A drive wheel has to be held on its shaft, and the end of the shaft kept free of dirt. One part should do both.

The wheel's hub has a round recess, 86 mm across and 3 mm deep, with a flat floor. The 22 mm shaft ends 0.2 mm below that floor and has an M8 thread in its centre, 16 mm deep. A shoulder on the shaft supports the wheel from behind, and a key takes the torque.

On a side slope the wheel pulls outward with up to about 300 N. This is the outermost point of the vehicle and will rub along walls and door frames. It may stand no more than 5 mm out of the recess, fastener included. Quantity: 240 a year; the wheel is aluminium and lives in mud.

I make it a plain disc, turned from 6061 bar in the wheel's own metal. It is 85.9 mm across, which gives 0.1 mm play in the recess, so it centres itself and still comes out by hand.

The shaft ends 0.2 mm short, so the disc bears on the wheel and not on the shaft. One central M8 screw then clamps the wheel against its shoulder. The 300 N pull is small for an M8. But the wheel rocks in its key's play each time it reverses, and that can work the screw loose, so the screw goes in with thread-locker.

The disc is 7 mm thick and stands 4 mm out of the recess. The screw is countersunk 4.5 mm deep, so nothing projects, and 2.5 mm of straight hole remains below the cone.

The rim is 3 mm high and ends level with the edge of the recess. From there the face slopes inward over 10 mm, which lets the wheel slide off a door frame. A 4 mm rim would stand out 1 mm as a square edge, and catch. The level rim leaves nothing to grip, so the disc comes off with the wheel and is pushed out from behind, through the 22 mm bore. Apart from the screw's, the disc has no hole for dirt to enter. The disc shuts only the front, though: the hub's keyway runs right through, and behind the wheel it opens 1.3 mm above the shaft's shoulder. No nozzle reaches that end once the wheel is on, so I have the keyway filled with silicone sealant from the front, over the 7.5 mm between the key and the floor of the recess. It is wiped flush before the disc goes in, so that the disc still bears on metal. Mud can then get as far as the key, but not to the shaft's end.

The model, in build123d:

```python
"""Hub cap."""

from functools import cache
from build123d import *

CLEARANCE = {2: 2.4, 3: 3.4, 4: 4.5, 5: 5.5, 6: 6.6, 8: 9}  # ISO 273, medium
HUB_CAP_D, HUB_CAP_T = 86, 7
Z = Vector(0, 0, 1)
BELOW = (Align.CENTER, Align.CENTER, Align.MAX)
CUT = Mode.SUBTRACT


def facing(points, way):
    return [Plane(point, z_dir=way).location for point in points]


def holes(points, way, d, depth):
    """Plain holes from points on a face that looks toward way."""
    with Locations(*facing(points, way)):
        Cylinder(d / 2, depth, align=BELOW, mode=CUT)


def countersunk(points, way, m, depth):
    holes(points, way, CLEARANCE[m], depth)
    with Locations(*facing(points, way)):
        Cone(m / 2, 1.12 * m, 0.62 * m, align=BELOW, mode=CUT)


def spun(*profile, mode=Mode.ADD):
    """Revolves the corners (r, z) about Z; a third number chamfers that corner."""
    corners = []
    for before, here, after in zip(profile[-1:] + profile[:-1], profile, profile[1:] + profile[:1]):
        at = Vector(here[:2])
        corners += [at + (Vector(p[:2]) - at).normalized() * here[2] for p in (before, after)] if len(here) > 2 else [at]
    revolve(Face(Wire.make_polygon([(c.X, 0, c.Y) for c in corners])), Axis.Z, mode=mode)


@cache
def make_hub_cap():
    with BuildPart() as cap:
        spun((0, 0), (HUB_CAP_D / 2 - 0.05, 0, 0.5), (HUB_CAP_D / 2 - 0.05, 3), (HUB_CAP_D / 2 - 10, HUB_CAP_T), (0, HUB_CAP_T))  # the rim is as high as the recess is deep
        countersunk([(0, 0, HUB_CAP_T)], Z, 8, HUB_CAP_T)
    return cap.part


result = make_hub_cap()
```
